Design the link from a robot's shoulder to its elbow. Datum: shoulder axis, middle plane; x to the elbow, y rearward, z right.

- It swings between cheeks 270 mm apart.
- Right: a reducer in oil at z = 128, with 120 spigot, nine M16 on a 190 circle, in threes 17° apart about 60°, 180° and 300° from x, and a 12 mm dowel at x = 95.
- Left: the crank's bearing, 125 × 22, at z = −71, free to float axially.
- Elbow, x = 945: the upper arm's hub, 196 wide, on two taper bearings of 90 outside, cups starting at z = ±116. It folds to 25° and opens to 155°.
- A 66 mm wide rod and the harness cross the shoulder. Inside the arm, M8 screws from the right hold the harness's clamp at (140, −52) and its sleeve guide at (752, −15), whose posts end at z = 98 and 102.
- An 8 mm gauge pin through the right cheek homes the arm at (−200, −24).
- Frame buffers strike at (−200, 0, 84) and (200, 62, 84) with 44 kN. Two M12 buffers sit on its rear: at (368, 64), met by the rod's eye, and at (695, 63), leaning 23° toward the elbow, met by the upper arm's tail.

Drive peak 8.8 kN m; about 55 kN at the elbow. 1,500 a year.

The link needs a wide hub, a fork and a passage for the harness, so it is one hollow sand casting in ductile iron. The body is a closed box about 232 mm wide with 12 mm walls; its width resists the sideways bending when the waist swings. Windows in both sides carry the core and give access for fitting the harness.

At the elbow two ears reach to z = ±158 and hold the taper bearings, with 4 mm between the upper arm's hub and each ear. A trough down the front lets the upper arm fold in.

The reducer's M16 holes must be blind, because oil reaches them; they end at z = 94.8. A room that only followed the body would have its ceiling at 93.9 by the hole at (69, −65): under 1 mm of iron, which a core shifted by 1 mm opens to the oil. So the ceiling is held at z = 90 within 110 mm of the shoulder axis, which leaves 4.8 mm. Its spigot centres it, so the dowel gets a radial slot, 12.02 × 14.02. On the left, the crank bearing's seat is 0.02 mm loose and leaves 1.5 mm of float.

A slot 90 mm wide through the hub passes rod and harness. A nose and a pad meet the frame's buffers; thick pads behind carry the arm's own.

Six 9 mm holes hold the casting on the mill. They are drilled 70 mm deep from z = ±140, for the sake of the left one at (178, 8): the relieved wall there ends at −72, and a hole 66 deep would stop 2 mm short of the room and let no screw pass.

The part in CadQuery (millimetres):

```python
"""Lower arm."""

import math
import cadquery as cq

LOWER_LENGTH = 945
CRANK_LENGTH = 400
STOCK = 4  # machining stock on cast faces
DRAFT = 1.5
LEAD_IN = 1
PRESS = 0.03
SLIP = 0.02  # a fit that goes together by hand
DOWEL_FLOAT = 1  # each way along its radial slot, for a dowel beside a spigot
PITCH = {3: 0.5, 4: 0.7, 5: 0.8, 6: 1, 8: 1.25, 10: 1.5, 12: 1.75, 16: 2, 20: 1.5, 24: 3, 32: 1.5, 13.16: 1.337, 20.955: 1.814}
TAP_DRILL = {3: 2.5, 4: 3.3, 5: 4.2, 6: 5, 8: 6.8, 10: 8.5, 12: 10.2, 16: 14, 20: 18.5, 32: 30.5, 13.16: 11.8, 20.955: 19}
CLEAR = {3: 3.4, 4: 4.5, 5: 5.5, 6: 6.6, 8: 9, 10: 11, 12: 13.5, 16: 17.5, 24: 28}
GAUGE = 8
LOWER_GAUGE = (-200, -24)
BUFFER, BUFFER_STUD = (75, 40), (12, 20)
FOLD_STOP, OPEN_STOP = 23, 157  # the angle between the arms
STOP_LEVER, TAIL_LEVER = 200, 255  # from the shoulder, and from the elbow
ARM_PAD = (62, 84)
PAD_POCKET = (13, 32, 16, 30)  # two core out the lower arm's first buffer pad from inside: from and to beside the stud's rib, floor, half length
NOSE, HUB_SLOT = 234, (-46, 44)  # the lower arm's nose, and z of the slot beside it that harness and parallel rod pass
HUB_FACE, HUB_RADIUS, HUB_PILOT = 128, 135, 120
CARRIER_CIRCLE = 190
CRANK_INNER, CRANK_BEARING, CRANK_FLOAT = -88, (80, 125, 22), 1.5  # the two reducers locate arm and crank, so the outer ring floats
LOWER_ROWS = [(0, -126, 112, 116, 24), (100, -139, 80, 116, 24), (190, -141, 52, 116, 24), (318, -139, 37, 116, 24), (433, -136, 31, 116, 24), (548, -127, 31, 116, 24),
              (663, -115, 41, 118, 24), (778, -96, 53, 131, 22), (860, -79, 59, 145, 20), (945, -60, 60, 149, 18)]
LOWER_ROOM = [(-40, -104, 100, 88, 20), (100, -126, 66, 96, 16), (190, -129, 40, 104, 14), (318, -127, 25, 104, 14), (433, -124, 19, 104, 14), (548, -115, 19, 104, 14),
              (663, -103, 29, 105, 14), (778, -84, 41, 104, 14), (860, -67, 47, 96, 14)]
LOWER_SLOT = [(468, -52, 36), (632, -36, 33)]
LOWER_WALL, CABLE_PAD = 12, 500
CRANK_RING, ARM_PAD_END = -54, 112  # z where the crank bearing's ring and the pad for the frame's buffer end
LOWER_HARNESS = (140, -52, 40)
SLEEVE_GUIDE = (752, -15, 0)
HARNESS_REACH, GUIDE_REACH, HARNESS_GRIP, GUIDE_GRIP = 58, 102, 18, 28  # from there to the wall, and through it to the screw's head
TAPER_50 = 90  # 30210
ELBOW_GAP = 102
ELBOW_SEAT = 116
ELBOW_FACE = 158
ELBOW_EAR = 66
ELBOW_SEAL = (58, 80, 8)
SEAL_LIP = 3
FLIP = cq.Location((0, 0, 0), (1, 0, 0), 180)
SIDE = cq.Location((0, 0, 0), (1, 0, 0), 90)
UPRIGHT = cq.Location((0, 0, 0), (1, 0, 0), -90)  # turns z to +y, the arm's rear


def pos(x, y=0, z=0):
    return cq.Location(cq.Vector(x, y, z))


def polar(radius, angle):
    return radius * math.cos(math.radians(angle)), radius * math.sin(math.radians(angle))


def outline(points):
    """A closed wire through (x, y), or (x, y, radius) where the corner is round."""
    ends = []
    for before, point, after in zip([points[-1], *points], points, [*points[1:], points[0]]):
        at = cq.Vector(*point[:2])
        if len(point) == 2:
            ends.append((at, None, at))
            continue
        u, v = (cq.Vector(*before[:2]) - at).normalized(), (cq.Vector(*after[:2]) - at).normalized()
        half = math.acos(u.dot(v)) / 2
        run = point[2] / math.tan(half)
        ends.append((at + u * run, at + (u + v).normalized() * (point[2] / math.sin(half) - point[2]), at + v * run))
    edges = []
    for (start, middle, end), following in zip(ends, [*ends[1:], ends[0]]):
        if middle is not None:
            edges.append(cq.Edge.makeThreePointArc(start, middle, end))
        edges.append(cq.Edge.makeLine(end, following[0]))
    return cq.Wire.assembleEdges(edges)


def belt(wheels, grow=0):
    """A closed wire laid anticlockwise round wheels (x, y, radius); a negative radius is a hollow corner."""
    if len(wheels) == 1:
        x, y, radius = wheels[0]
        return cq.Wire.makeCircle(radius + grow, cq.Vector(x, y, 0), cq.Vector(0, 0, 1))
    pairs = list(zip(wheels, [*wheels[1:], wheels[0]]))
    normals = [math.atan2(b[1] - a[1], b[0] - a[0]) - math.acos((a[2] - b[2]) / math.dist(a[:2], b[:2])) for a, b in pairs]

    def rim(wheel, turn):
        return cq.Vector(wheel[0] + (wheel[2] + grow) * math.cos(turn), wheel[1] + (wheel[2] + grow) * math.sin(turn))

    edges = []
    for (a, b), come, go in zip(pairs, [normals[-1], *normals], normals):
        wrap = (go - come) % math.tau if a[2] > 0 else -((come - go) % math.tau)
        edges.append(cq.Edge.makeThreePointArc(rim(a, come), rim(a, come + wrap / 2), rim(a, go)))
        edges.append(cq.Edge.makeLine(rim(a, go), rim(b, go)))
    return cq.Wire.assembleEdges(edges)


def oblong(x0, x1, y0, y1, r):
    return [(x0 + r, y0 + r, r), (x1 - r, y0 + r, r), (x1 - r, y1 - r, r), (x0 + r, y1 - r, r)]


def slot(x, y, length, height):
    return [(x - (length - height) / 2, y, height / 2), (x + (length - height) / 2, y, height / 2)]


def stack(*layers, edge=0, ends=(-1,)):
    """A solid through (z, wire) layers, with the edges of its first (0) or last (-1) layer rounded."""
    solid = cq.Solid.makeLoft([wire.moved(pos(0, 0, z)) for z, wire in layers], True)
    if not edge:
        return solid
    levels = [layers[k][0] for k in ends]
    return solid.fillet(edge, [e for e in solid.Edges() if any(abs(e.startPoint().z - z) + abs(e.endPoint().z - z) < 1e-4 for z in levels)])


def slab(wheels, z0, z1, draft=0, edge=0, grow=0):
    """An outline raised from z0 to z1, narrowing by its draft."""
    return stack((z0, belt(wheels, grow)), (z1, belt(wheels, grow - abs(z1 - z0) * math.tan(math.radians(draft)))), edge=edge)


def parted(wheels, z0, z1, middle=0, edge=0, grow=0, draft=DRAFT):
    """An outline drafted both ways from the parting at middle."""
    return stack(*[(z, belt(wheels, grow - abs(z - middle) * math.tan(math.radians(draft)))) for z in (z0, middle, z1)], edge=edge, ends=(0, -1))


def turned(points):
    """A turned solid, from the (radius, z) points of half its section."""
    return cq.Workplane("XZ").polyline(points).close().revolve(360, (0, 0, 0), (0, 1, 0)).val()


def between(rows, x):
    """The row at x, on curves that pass through all rows and never overshoot them."""
    rates = [[(v - u) / (b[0] - a[0]) for u, v in zip(a, b)] for a, b in zip(rows, rows[1:])]
    slopes = [rates[0], *([2 * p * q / (p + q) if p * q > 0 else 0 for p, q in zip(a, b)] for a, b in zip(rates, rates[1:])), rates[-1]]
    k = max(i for i in range(len(rows) - 1) if rows[i][0] <= x + 1e-9)
    h = rows[k + 1][0] - rows[k][0]
    t = (x - rows[k][0]) / h
    return [(1 + 2 * t) * (1 - t) ** 2 * a + t * (1 - t) ** 2 * h * p + t * t * (3 - 2 * t) * b + t * t * (t - 1) * h * q for a, b, p, q in zip(rows[k], rows[k + 1], slopes[k], slopes[k + 1])]


def section(x, y0, y1, half, radius, middle=0, draft=3):
    """A rounded box across x that is widest at its parting, z = middle."""
    lean = half * math.tan(math.radians(draft))
    points = [(y0, 0), (y0 + lean, -half, radius), (y1 - lean, -half, radius), (y1, 0), (y1 - lean, half, radius), (y0 + lean, half, radius)]
    return outline(points).moved(cq.Location(cq.Plane(origin=(x, 0, middle), xDir=(0, 1, 0), normal=(1, 0, 0))))


def limb(rows, span=None, count=16, draft=3):
    """A smooth solid along x through rows."""
    x0, x1 = span or (rows[0][0], rows[-1][0])
    even = [between(rows, x0 + (x1 - x0) * k / (count - 1)) for k in range(count)]
    return cq.Solid.makeLoft([section(*row, draft=draft) for row in even])


def facing(on, d):
    """A round land."""
    return cq.Workplane(cq.Plane(on)).circle(d / 2).extrude(STOCK + 1)


def seat(on, d, depth, start=0):
    """A bore with a lead-in, from start to depth below the face."""
    r, top = d / 2, -start
    return turned([(0, -depth), (r, -depth), (r, top - LEAD_IN), (r + LEAD_IN, top), (r + LEAD_IN, top + 0.01), (0, top + 0.01)]).moved(on)


def window(on, length, height, depth):
    """A slot with round ends and a lead-in."""
    rim = slot(0, 0, length, height)
    return stack(*[(z, belt(rim, grow)) for z, grow in ((-depth, 0), (-LEAD_IN, 0), (0.5, LEAD_IN + 0.5))]).moved(on)


def holes(on, spots, d, depth, kind="drill"):
    """kind: drill, tap or ream"""
    r, above = d / 2, 1.5
    core = TAP_DRILL[d] / 2 if kind == "tap" else r
    deep = depth + (math.ceil(3 * PITCH[d]) if kind == "tap" else 2 * (kind == "ream"))
    tip = [(0, -deep - 0.6 * core), (core, -deep)]
    step = [(core, -depth), (r, -depth)] if core != r else []
    hole = turned([*tip, *step, (r, above), (0, above)])
    return cq.Workplane().newObject([hole.moved(on * pos(*spot)) for spot in spots])


ONE = [(0, 0)]


def both(z, x=0, y=0):
    """The right and the left face of a link, z from its middle plane."""
    return pos(x, y, z), pos(x, y, -z) * FLIP


def in_line(z, spots, d, depth):
    """Holes through two walls, drilled from the right and from the left."""
    return [holes(on, [(x, way * y) for x, y in spots], d, depth) for on, way in zip(both(z), (1, -1))]


def dowel_slot(on, spot, d, depth):
    """The spigot centres; the dowel only clocks, between the flanks of a radial slot, H8 wide."""
    turn = cq.Location((0, 0, 0), (0, 0, 1), math.degrees(math.atan2(spot[1], spot[0])))
    return window(on * pos(*spot) * turn, d + SLIP + 2 * DOWEL_FLOAT, d + SLIP, depth)


def buffer_hole(on):
    return holes(on, ONE, BUFFER_STUD[0], BUFFER_STUD[1] + 3, "tap")


BUFFER_LAND = BUFFER[0] / 2 + 6
CARRIER_SPOTS = [polar(CARRIER_CIRCLE / 2, group + turn) for group in (60, 180, 300) for turn in (-17, 0, 17)]
CRANK_SEAT = -CRANK_INNER - 4
PARALLEL_EYE = 52
ARM_STOPS = [pos(*polar(CRANK_LENGTH, FOLD_STOP)) * pos(0, -PARALLEL_EYE - BUFFER[1]) * UPRIGHT,  # met by the parallel rod's eye, and by the upper arm's tail
             pos(LOWER_LENGTH) * cq.Location((0, 0, 0), (0, 0, 1), OPEN_STOP - 180) * pos(-TAIL_LEVER, -BUFFER[1]) * UPRIGHT]


def buffer_pad(on):
    pad = parted([(-BUFFER_LAND, -50, 10), (BUFFER_LAND, -50, 10), (BUFFER_LAND - 4, -6, 6), (4 - BUFFER_LAND, -6, 6)], -BUFFER_LAND, BUFFER_LAND, edge=4)
    return pad.moved(on * SIDE)


def pad_pockets(on):
    near, far, floor, half = PAD_POCKET
    return [parted(oblong(x0, x1, -60, -floor, 7), -half, half, edge=5).moved(on * SIDE) for x0, x1 in ((near, far), (-far, -near))]


def ear_cuts(on):
    """The cup stops on its shoulder, the seal on a cast lip."""
    return [facing(on, 2 * ELBOW_EAR + 6), seat(on, TAPER_50 - PRESS, ELBOW_FACE - ELBOW_SEAT),
            seat(on, ELBOW_SEAL[1], ELBOW_FACE - ELBOW_GAP - SEAL_LIP, ELBOW_FACE - ELBOW_SEAT)]


def harness_hole(spot, reach=HARNESS_REACH, grip=HARNESS_GRIP):
    return holes(pos(*spot) * pos(0, 0, reach + grip), ONE, CLEAR[8], grip + 1)


def harness_boss(spot, reach=HARNESS_REACH):
    return slab([(0, 0, 22)], reach + HARNESS_GRIP, reach, 10).moved(pos(*spot))


HUB = pos(0, 0, HUB_FACE)
CRANK_SIDE = both(CRANK_SEAT)[1]
ELBOW_RIGHT, ELBOW_LEFT = both(ELBOW_FACE, LOWER_LENGTH)
LOWER_CLAMP = in_line(140, [(178, -96), (178, 8), (790, 14)], 9, 70)  # to hold it on the mill; deep enough for the relieved wall on the left
# The face that a shoulder reducer's carrier is screwed to. Its holes are blind, because oil reaches them.
LOWER_RIGHT = [facing(HUB, 2 * HUB_RADIUS - 6), seat(HUB, HUB_PILOT, 7), dowel_slot(HUB, (CARRIER_CIRCLE / 2, 0), 12, 16), *ear_cuts(ELBOW_RIGHT)]
LOWER_LEFT = [facing(CRANK_SIDE, 164), seat(CRANK_SIDE, CRANK_BEARING[1] + SLIP, CRANK_BEARING[2] + 2 + CRANK_FLOAT), *ear_cuts(ELBOW_LEFT)]
LOWER_JIG = [holes(HUB, CARRIER_SPOTS, 16, 23, "tap"), *[buffer_hole(on) for on in ARM_STOPS], harness_hole(LOWER_HARNESS),
             harness_hole(SLEEVE_GUIDE, GUIDE_REACH, GUIDE_GRIP), holes(pos(*LOWER_GAUGE, HUB_FACE - 10), ONE, GAUGE, 20, "ream")]
CRANK_RELIEF = [(0, 0, HUB_RADIUS + 18), (255, 92, 40)]
FORK_THROAT = [(814, -6, -36), (812, -150, 30), (1040, -150, 30), (1040, 110, 30), (712, 110, 30)]


def lower_scoop(grow=0):
    """The trough down the front of the fork, where the upper arm folds in."""
    trough = cq.Solid.makeLoft([section(x, -150, grow, 86 + grow, 60 + grow, draft=DRAFT) for x in (-20, 270)], True)
    return trough.moved(pos(636, -121) * cq.Location((0, 0, 0), (0, 0, 1), 26))


def lower_arm_outside():
    arm = (
        cq.Workplane(obj=limb(LOWER_ROWS))
        .union(parted([(0, 0, HUB_RADIUS)], -112, 121, edge=6))
        .union(slab([(0, 0, HUB_RADIUS - 12)], 100, HUB_FACE + STOCK, 4))
        .union(parted([(LOWER_LENGTH, 0, ELBOW_EAR + 3)], -ELBOW_FACE - STOCK, ELBOW_FACE + STOCK))
        .cut(slab(CRANK_RELIEF, 1 - CRANK_SEAT, -150, -6))
        .union(slab([(0, 0, 78)], -70, -CRANK_SEAT - 3, 5))
        .union(parted(slot(CABLE_PAD, between(LOWER_ROWS, CABLE_PAD)[2], 56, 30), -30, 30, edge=5, draft=3))  # pad for a cable clamp
        .union(slab([(0, 0, 14)], GUIDE_REACH + 12, GUIDE_REACH + GUIDE_GRIP, 8).moved(pos(*SLEEVE_GUIDE)))
        .union(limb([(x, low - 1, low + 8, 2.5, 1) for x, low, *_ in LOWER_ROWS], (100, 650), 8, 20))  # the seam of the mould, down its front
        # the nose and the pad that strike the frame's buffers, and the pads of its own
        .union(slab([(10 - NOSE, -38, 10), (-100, -70, 8), (-100, -8, 8), (8 - NOSE, -8, 8)], HUB_SLOT[1] - 2, HUB_FACE - 10, DRAFT, 4, 1))
        .union(parted(oblong(STOP_LEVER - BUFFER_LAND, STOP_LEVER + BUFFER_LAND, 20, ARM_PAD[0], 6), -20, ARM_PAD_END, edge=4, grow=2))
    )
    for on in ARM_STOPS:
        arm = arm.union(buffer_pad(on))
    return arm


def lower_arm_cores():
    """The room, and the openings that carry it."""
    room = (
        cq.Workplane(obj=limb(LOWER_ROOM, count=14))
        .union(parted([(0, 0, HUB_RADIUS - 16)], -70, 90.5, edge=12))
        .cut(slab([(0, 0, 113)], 104, 90, 10))  # holds the ceiling down, 4.8 below the reducer's blind holes
    )
    for pocket in pad_pockets(ARM_STOPS[0]):
        room = room.union(pocket)
    room = (
        room.cut(slab(CRANK_RELIEF, LOWER_WALL - CRANK_SEAT, -150, -6, grow=LOWER_WALL))
        .cut(slab([(0, 0, 78)], -90, CRANK_RING, 5, 4))
        .cut(parted(FORK_THROAT, -140, 140, grow=LOWER_WALL))
        .cut(lower_scoop(LOWER_WALL))
        .cut(harness_boss(LOWER_HARNESS))
        .cut(harness_boss(SLEEVE_GUIDE, GUIDE_REACH))
    )
    return [room, parted(FORK_THROAT, -ELBOW_GAP, ELBOW_GAP), lower_scoop(), parted(LOWER_SLOT, -150, 150, grow=3),
            parted([(782, -56, 30), (846, -26, 30)], -58, 58, edge=10), parted(oblong(-10, 80, -180, -90, 26), -68, 36, edge=20),
            parted([(-NOSE - 4, -76, 16), (-80, -76, 16), (72, 70, 16), (72, 146, 16), (-NOSE - 4, 146, 16)], *HUB_SLOT, edge=8),
            slab([(0, 0, CRANK_BEARING[1] / 2 - 6)], -40, -120, 2), parted([(LOWER_LENGTH, 0, ELBOW_SEAL[1] / 2)], -190, 190, grow=-1.5)]


def make_lower_arm():
    arm = lower_arm_outside()
    for tool in [*lower_arm_cores(), *LOWER_CLAMP, *LOWER_RIGHT, *LOWER_LEFT, *LOWER_JIG]:
        arm = arm.cut(tool)
    return arm


result = make_lower_arm()
```
